An optional cartridge with two inductive switches reports whether a clamp is open or closed. It needs a flag to sense, which moves with the piston rod.

Datum: the seat in the rear of the clevis, y = 0, on the rod's axis, with −y toward the piston and −z toward the cartridge. The seat is the floor of a cross groove, 12.2 mm wide and 1 mm deep. The rod has an 8 mm pilot, 1.3 mm long, and its 12 mm shoulder, chamfered to an 11 mm face, clamps whatever lies on the seat. Through it the piston pushes the clevis, with up to 482 N at 6 bar.

The switches want a face 6 mm wide, 24 mm behind the seat, reaching from z −10 to z −17. The housing's floor is at z −18, and hard strips leave 8 mm of width below z −9. The flag must not turn on the rod, and it shares the clevis' grease. It is fitted to every clamp, 1,500 a year.

Inductive switches sense steel best, so the flag is 1.5 mm DC01, laser-cut, bent twice and zinc plated. Its tip carries no load, but its eye carries the piston's thrust and the preload of the rod's M8 thread. Between the 8.2 mm hole and the shoulder's 11 mm edge it bears on 42 mm², so 482 N presses it with 11 MPa. Thread lock and grease can lower the thread's friction factor from 0.2 to 0.12, so tightened to 4 Nm it adds up to 4.2 kN (4 Nm / (0.12 × 8 mm)), or 99 MPa. Together that is about 110 MPa, under the 140 MPa at which the softest DC01 yields, so the rod is tightened to 4 Nm and no more. Even at 0.2 that clamps the eye with 2.5 kN, five times the piston's thrust.

An eye, 12 × 13 mm, lies in the clevis' groove with 0.2 mm of play, which keeps it from turning. Its 8.2 mm hole centres on the rod's pilot. At 1.5 mm the sheet is thicker than the pilot is long, so the shoulder clamps the eye and does not bottom on the clevis.

From the eye a 6 mm wide tongue runs back at z −10, 4 mm clear of the rod, and leaves 1 mm on each side between the strips. At 24 mm it bends down 7 mm to make the flag, whose tip stays 1 mm above the housing's floor. Both bends have a 1.5 mm inside radius, equal to the thickness, so one brake tool makes them without cracking.

The part in build123d (millimetres):

```python
"""Sensor target. A flag for the inductive switches, centred on the rod's pilot and clamped in the clevis' groove at y = 0"""

from build123d import *

ROD_THREAD = 8
TARGET_T, TARGET_BEND_R, TARGET_W, TARGET_Z, TARGET_L, TARGET_DROP = 1.5, 1.5, 6, -10, 24, 7
TARGET_EYE_W = 12
TARGET_EYE_H = 13
TARGET_CORNER = 1
TARGET_PLAY = 0.2
TARGET_HOLE = ROD_THREAD + TARGET_PLAY
SUBTRACT = Mode.SUBTRACT
ON_BASE = (Align.CENTER, Align.CENTER, Align.MIN)


def outline(corners, plane=Plane.XY):
    """A sketch through corners (u, v, radius)."""
    with BuildSketch(plane) as sketch:
        Polygon(*[corner[:2] for corner in corners], align=None)
        for u, v, radius in corners:
            if radius:
                fillet(sketch.vertices().sort_by_distance((u, v, 0))[0], radius)
    return sketch.sketch


def facing(way, *points):
    """Places on a face that looks this way."""
    return [Plane(point, z_dir=way).location for point in points]


t, inner, outer = TARGET_T, TARGET_BEND_R, TARGET_BEND_R + TARGET_T
tip = TARGET_Z - TARGET_DROP
with BuildPart() as target:
    extrude(outline([(0, 0, 0), (-t, 0, 0), (-t, TARGET_Z, inner), (-TARGET_L, TARGET_Z, outer), (-TARGET_L, tip, 0),
                     (t - TARGET_L, tip, 0), (t - TARGET_L, TARGET_Z - t, inner), (0, TARGET_Z - t, outer)], Plane.YZ),
            TARGET_W / 2, both=True)
    with BuildSketch(Plane.XZ):
        RectangleRounded(TARGET_EYE_W, TARGET_EYE_H, TARGET_CORNER)
    extrude(amount=t)
    with Locations(facing((0, -1, 0), (0, 0, 0))):
        Cylinder(TARGET_HOLE / 2, t, align=ON_BASE, mode=SUBTRACT)

result = target.part
```
